Mount for an exoskeleton's left shoulder drive; 40 a year, outdoors. Datum: the drive's axis and inner face; angles run from straight down toward the back.

- Drive: six M3 threads on 55 mm, from 0°. Its 41 mm bearing ring, 2 mm proud and shimmed at assembly to stand 0.03 mm more, must be clamped; a 36 mm magnet turns inward of it. A sensor at 30°, 7 wide, stands 4.8 proud between radii 19.5 and 29.5.
- Arm link: 22 wide, turning 7 mm inward of the face. Stop it softly at 48° back and 163° forward, with 16 mm urethane sleeves on 8 mm posts, inside an 87.6 mm guard.
- Yoke: 30 mm square foot, inward side, 62 to 92 from the axis at 90°. M4 threads at ±9.5 and 4 mm dowels on the centre line, both at 68 and 86.
- Cover: 84.8 bore; its gasket presses outside 80.8.

Peak load: 120 N fore or aft, 150 down and 94 inward.

The link turns 7 mm from the face, so the plate is 6 mm thick. It is a disc of 84 mm with a 30 mm stalk to the yoke, milled from 7075-T6 in two set-ups. Where the yoke begins, the stalk is bent both ways: 120 × 150 / 900 + 120 × 91 / 180 = 81 MPa.

A 41.04 mm recess, 2 mm deep, takes the bearing ring, and its lip round a 37 mm bore clamps it. The six drive screws are sunk from the link's side.

The posts stand at 35 mm radius, so the 16 mm sleeves reach 43 and clear the guard. Half the link and half a sleeve take up 33° there, which puts the posts at 81° and 164°.

A pocket clears the sensor, with a thin wall toward the bore to keep rain out. A long groove and three bays lighten the drive's side. They are 5 mm deep over a closed 1 mm floor and leave a 2.5 mm rim for the gasket.

CAD program (CadQuery, mm):

```python
"""Shoulder mount left."""

import math
import cadquery as cq

YOKE_BEHIND = 92
RANGE = (-45, 160)  # shoulder flexion
OVERRUN = 3  # the buffers stand this far beyond the controller's limits
PRESS = 0.02
SLIP = 0.02  # a piece that goes over bought pins has its holes so much larger, which takes up the scatter of their distance
OUT_D = 41
OUT_Z = -2
CASE_FRONT_D = 61
MOUNT_PCD, MOUNT_T, MOUNT_R, MOUNT_BORE, MOUNT_FLOOR = 55, 6, 42, 37, 1
MOUNT_BAY = (28.5, 10, 11)  # a pocket between two screws: radius, width and half angle
OUT_MAGNET_D = 36
OUT_SENSOR = (8, 7)
OUT_SENSOR_ANGLE = 30
OUT_SENSOR_NOSE = OUT_MAGNET_D / 2 + 1.5  # radius of its tip
POST_PIN = 8
BUFFER_D = 16
BLOCK_L = 30
BLOCK_W = 30
BAR_W = 22
BUFFER_R = 35  # radius of the posts
CLEARANCE = {3: 3.4, 4: 4.5}
SUNK_HEAD = {3: 6.72, 4: 8.96}  # ISO 10642
LEAD_IN = 0.3


def polar(r, angle):
    return r * math.cos(math.radians(angle)), r * math.sin(math.radians(angle))


def circle_of(r, angles):
    return [polar(r, angle) for angle in angles]


def arc_slot(r, width, start, end):
    """A pocket with round ends along an arc, from the top face down to the floor."""
    inner, outer, middle = r - width / 2, r + width / 2, (start + end) / 2
    (x0, y0), (x1, y1) = polar(r, start), polar(r, end)
    (dx0, dy0), (dx1, dy1) = polar(width / 2, start - 90), polar(width / 2, end + 90)
    return (
        cq.Workplane("XY")
        .moveTo(*polar(outer, start))
        .threePointArc(polar(outer, middle), polar(outer, end))
        .threePointArc((x1 + dx1, y1 + dy1), polar(inner, end))
        .threePointArc(polar(inner, middle), polar(inner, start))
        .threePointArc((x0 + dx0, y0 + dy0), polar(outer, start))
        .close()
        .extrude(-(MOUNT_T - MOUNT_FLOOR))
    )


MOUNT_POINTS = circle_of(MOUNT_PCD / 2, range(0, 360, 60))

# Where the two buffers stand in a mount, behind the link and ahead of it.
low, high = RANGE
beyond = OVERRUN + math.degrees(math.asin((BAR_W + BUFFER_D) / 2 / BUFFER_R))
post_angles = (beyond - low, -(high + beyond))

# x points straight down, y backward and z outward from the drive's inner face; the stalk runs backward to the yoke.
bar = (
    cq.Workplane("XY")
    .box(BLOCK_W, YOKE_BEHIND, MOUNT_T, centered=(True, False, False))
    .edges("|Z and >Y")
    .fillet(3)
    .translate((0, 0, -MOUNT_T))
)
neck_y = math.sqrt(MOUNT_R**2 - (BLOCK_W / 2) ** 2)
mount = (
    cq.Workplane("XY")
    .circle(MOUNT_R)
    .extrude(-MOUNT_T)
    .union(bar)
    .edges("|Z")
    .edges(cq.selectors.BoxSelector((-BLOCK_W / 2 - 1, neck_y - 1, -MOUNT_T - 1), (BLOCK_W / 2 + 1, neck_y + 1, 1)))
    .fillet(12)
)

# The pilot that clamps the output bearing.
mount = (
    mount.faces(">Z")
    .workplane(origin=(0, 0, 0))
    .cboreHole(MOUNT_BORE, OUT_D + 0.04, -OUT_Z)
)

# Lightens the mount between its posts and between its screws. It stays whole on the side where its stalk leaves it.
inner, outer = CASE_FRONT_D / 2 + 1, BUFFER_R + 4.5
r, (start, end) = (inner + outer) / 2, sorted(post_angles)
margin = math.degrees((POST_PIN + (outer - inner) / 2) / r)
mount = mount.cut(arc_slot(r, outer - inner, start + margin, end - margin))
bay_r, bay_w, half = MOUNT_BAY
for angle in (210, 270, 330):
    mount = mount.cut(arc_slot(bay_r, bay_w, angle - half, angle + half))

# The output sensor hangs into it. A thin wall parts it from the bore, so that no rain gets into the pod.
sensor_pocket = (
    cq.Workplane("XY")
    .box(OUT_SENSOR[0] + 7, OUT_SENSOR[1] + 3, MOUNT_T - MOUNT_FLOOR, centered=(False, True, False))
    .edges("|Z")
    .fillet(2.2)
    .translate((OUT_SENSOR_NOSE - 0.2, 0, -(MOUNT_T - MOUNT_FLOOR)))
    .rotate((0, 0, 0), (0, 0, 1), OUT_SENSOR_ANGLE)
)
mount = mount.cut(sensor_pocket)

# Six screws and the posts of the buffers, from below; y runs against the piece's.
post_d = POST_PIN - PRESS
mount = (
    mount.faces("<Z")
    .workplane(origin=(0, 0, 0))
    .pushPoints(MOUNT_POINTS)
    .cskHole(CLEARANCE[3], SUNK_HEAD[3], 90)
    .faces("<Z")
    .workplane(origin=(0, 0, 0))
    .pushPoints(circle_of(BUFFER_R, [-angle for angle in post_angles]))
    .cskHole(post_d, post_d + 2 * LEAD_IN, 90)
)

# Screws and dowels of the yoke.
BLOCK_SCREWS, BLOCK_DOWELS = (
    [(across, YOKE_BEHIND - along) for across in places for along in (6, BLOCK_L - 6)]
    for places in ((-9.5, 9.5), (0,))
)
dowel_d = 4 + SLIP
mount = (
    mount.faces(">Z")
    .workplane(origin=(0, 0, 0))
    .pushPoints(BLOCK_SCREWS)
    .cskHole(CLEARANCE[4], SUNK_HEAD[4], 90)
    .faces(">Z")
    .workplane(origin=(0, 0, 0))
    .pushPoints(BLOCK_DOWELS)
    .cskHole(dowel_d, dowel_d + 2 * LEAD_IN, 90)
)

result = mount
```
